- Job: cover the screwed seam where a machine enclosure's side panel laps the rear wall, and keep it closed over its whole height.
- Datum: y from the machine's front, z from the floor, in mm.
- Side panel: 2 mm sheet from z = 632 to 1828. Its outer face is flat as far as y = 1396, where the rear bend begins, and up to z = 1824, where the top bend begins.
- Rear wall: stands at y = 1345. Its flange lies inside the side panel up to y = 1375 and z = 1823, with M5 threads at y = 1362 and z = 700, 970, 1240, 1510 and 1780.
- The screws are put in from outside, through this piece and the panel.
- Coolant splashes the inside; hands and cleaning cloths touch the outside.
- The machine has this seam on its left and, mirrored, on its right. At 400 machines that makes 800 pieces a year, preferably of one kind.

The screws are 270 mm apart, and between them a single 2 mm panel can bulge away from the rear wall's flange. A second 2 mm sheet over the seam doubles the bending stiffness there and spreads the pressure of the screw heads.

- **Width:** 51 mm, from the rear wall's face at y = 1345 to y = 1396. Any wider, and it would stand out over the panel's bend instead of lying flat.
- **Length:** 1192 mm, from the panel's lower edge at z = 632 to z = 1824. Above that the panel bends inward, and a strip of the panel's full height, 1196 mm, would stand up to 4 mm off it at the end. The rear wall's flange ends at z = 1823, so no end of the seam is left out.
- **Holes:** five of 5.5 mm for M5, 17 mm from the front edge.
- **Flat, without bends:** turned over, the same strip fits the other side. One laser program serves both.

It is DC01, laser cut and powder coated like the panel it lies on. The edges stand proud of the panel where hands pass, so they are brushed to a 0.3 mm break on both faces, and the corners have a 2 mm radius.

CAD program (build123d, mm):

```python
"""Corner strip."""

import math
from functools import cache
from build123d import *

HALF = 775
DEPTH = 1400
TOP = 1830
REAR_WALL = 1345
SHEET = 2
EDGE_BREAK = 0.3  # brushed onto the cut edges of sheet that a hand meets
CLEARANCE = {4: 4.5, 5: 5.5, 6: 6.6, 8: 9, 10: 11, 12: 13.5, 14: 15.5, 16: 17.5}
CAP_HEAD = {4: (7, 3), 5: (8.5, 4), 6: (10, 5), 8: (13, 6), 10: (16, 8), 12: (18, 10), 14: (21, 12), 16: (24, 14)}  # ISO 4762: head, key
BUTTON_HEAD = {4: (7.6, 2.2, 2.5), 5: (9.5, 2.75, 3), 6: (10.5, 3.3, 4), 8: (14, 4.4, 5)}  # ISO 7380: head, height, key
CUT = Mode.SUBTRACT
SIDES = (-1, 1)


def spot(axis, w, u=0, v=0):
    return Vector({"X": (w, u, v), "Y": (u, w, v), "Z": (u, v, w)}[axis])


def rect(u0, u1, v0, v1, r=0):
    """Its edges are numbered bottom, right, top, left."""
    return [(u0, v0, r), (u1, v0, r), (u1, v1, r), (u0, v1, r)]


def contour(points, lay, closed=True):
    """A wire through (u, v) or (u, v, corner radius); lay puts a point into space."""
    corners = []
    for k, (u, v, *r) in enumerate(points):
        p = Vector(u, v)
        if r and r[0]:
            a, b = ((Vector(*points[j % len(points)][:2]) - p).normalized() for j in (k - 1, k + 1))
            half = math.acos(a.dot(b)) / 2
            corner = [p + a * (r[0] / math.tan(half)), p + (a + b).normalized() * (r[0] / math.sin(half) - r[0]), p + b * (r[0] / math.tan(half))]
        else:
            corner = [p]
        corners.append([lay(q.X, q.Y) for q in corner])
    edges = []
    for k, corner in enumerate(corners):
        if len(corner) == 3:
            edges.append(Edge.make_three_point_arc(*corner))
        onward = corners[(k + 1) % len(corners)][0]
        if (closed or k < len(corners) - 1) and (onward - corner[-1]).length > 1e-6:
            edges.append(Edge.make_line(corner[-1], onward))
    return Wire(edges)


def prism(axis, a, b, *outlines, mode=Mode.ADD):
    """Extrudes sketches along an axis from a to b."""
    add([Solid.extrude(Face(contour(o, lambda u, v: spot(axis, a, u, v))), spot(axis, b - a)) for o in outlines], mode=mode)


def break_edges(sheet, by, where=lambda at: True):
    """Chamfers the free cut edges that a sheet has so far; by 0 leaves it as the laser cuts it."""
    if by:
        cuts = [face for face in sheet.faces() if len(face.edges()) == 4 and 3 * SHEET < face.area < SHEET / 2 * face.outer_wire().length]
        chamfer([e for face in cuts for e in face.edges() if abs(e.length - SHEET) > 0.001 and where(e @ 0.5)], by)


def turned(*profile, mode=Mode.ADD):
    """Revolves (radius, z) about Z."""
    add(Solid.revolve(Face(contour(profile, lambda r, z: Vector(r, 0, z))), 360, Axis.Z), mode=mode)


def circle(d, n, start=0, centre=(0, 0)):
    """n places on a pitch circle."""
    return [polar(d / 2, start + 360 * k / n, centre) for k in range(n)]


def polar(r, angle, centre=(0, 0)):
    return centre[0] + r * math.cos(math.radians(angle)), centre[1] + r * math.sin(math.radians(angle))


def grid(us, vs):
    return [(u, v) for u in us for v in vs]


def hexagon(across_flats, centre=(0, 0)):
    return circle(across_flats / math.cos(math.radians(30)), 6, 0, centre)


def frame(origin, z_dir, x_dir=None):
    return Plane(origin, x_dir=x_dir, z_dir=z_dir).location


@cache
def make_cap_screw(d, length):
    head, key = CAP_HEAD[d]
    with BuildPart() as screw:
        turned((0, -length), (d / 2 - 0.6, -length), (d / 2, 0.6 - length), (d / 2, 0), (head / 2, 0), (head / 2, 0.9 * d), (head / 2 - 0.1 * d, d), (0, d))
        prism("Z", 0.45 * d, d, hexagon(key), mode=CUT)
    return screw.part


@cache
def make_button_screw(d, length):
    head, high, key = BUTTON_HEAD[d]
    with BuildPart() as screw:
        turned((0, -length), (d / 2 - 0.5, -length), (d / 2, 0.5 - length), (d / 2, 0), (head / 2, 0), (head / 2, 0.15 * high), (0.45 * head, 0.4 * high), (0.21 * head, high), (0, high))
        prism("Z", 0.4 * high, high, hexagon(key), mode=CUT)
    return screw.part


class Screws:
    """A pattern of like screws. Their heads bear at `at` on the axis, on the side that its sign gives ("+Z": from above)."""

    def __init__(self, d, length, side, at, points, within=Location(), button=False):
        self.d, self.length, self.button = d, length, button
        self.places = [within * frame(spot(side[1], at, *p), spot(side[1], int(side[0] + "1"))) for p in points]
        self.way = tuple(round(v, 4) for v in Plane(self.places[0]).z_dir)
        self.bought = {"bought": f"ISO7380 M{d}x{length}", "finish": "zinc steel"} if button else {"bought": f"ISO4762 M{d}x{length}"}

    def copies(self):
        screw = (make_button_screw if self.button else make_cap_screw)(self.d, self.length)
        return [place * screw for place in self.places]

    def cutters(self, d, z0, z1, origin):
        return [Solid.make_cylinder(d / 2, z1 - z0, Plane(origin.inverse() * place * Pos(0, 0, z0))) for place in self.places]


def sheet_screws(side, at, points, within=Location(), length=10):
    return Screws(5, length, side, at, points, within, button=True)


def drill(*patterns, origin=Location(), sink=0):
    """Clearance holes, with counterbores `sink` deep. origin: where the piece stands in the machine."""
    add([c for s in patterns for c in s.cutters(CLEARANCE[s.d], -s.length, 0, origin)], mode=CUT)
    if sink:
        add([c for s in patterns for c in s.cutters(CAP_HEAD[s.d][0] + 1, 0, sink, origin)], mode=CUT)


EAVES = TOP - SHEET
SHOULDER = 632


def side_screws(at, points, length=10):
    """Like screws from outside, on the left (-1) and on the right (1)."""
    return {s: sheet_screws("+X" if s > 0 else "-X", s * at, points, length=length) for s in SIDES}


STRIP_SCREWS = side_screws(HALF + SHEET, grid([REAR_WALL + 17], (700, 970, 1240, 1510, 1780)))


@cache
def make_corner_strip(edge=EDGE_BREAK):
    """It covers the seam of side panel and rear wall."""
    with BuildPart() as strip:
        prism("X", -SHEET / 2, SHEET / 2, rect(REAR_WALL, DEPTH - 2 * SHEET, SHOULDER, EAVES - 2 * SHEET, 2))  # it ends where the panel's bends begin
        drill(STRIP_SCREWS[1], origin=Pos(HALF + SHEET / 2, 0, 0))
        break_edges(strip, edge)
    return strip.part


result = make_corner_strip()
```
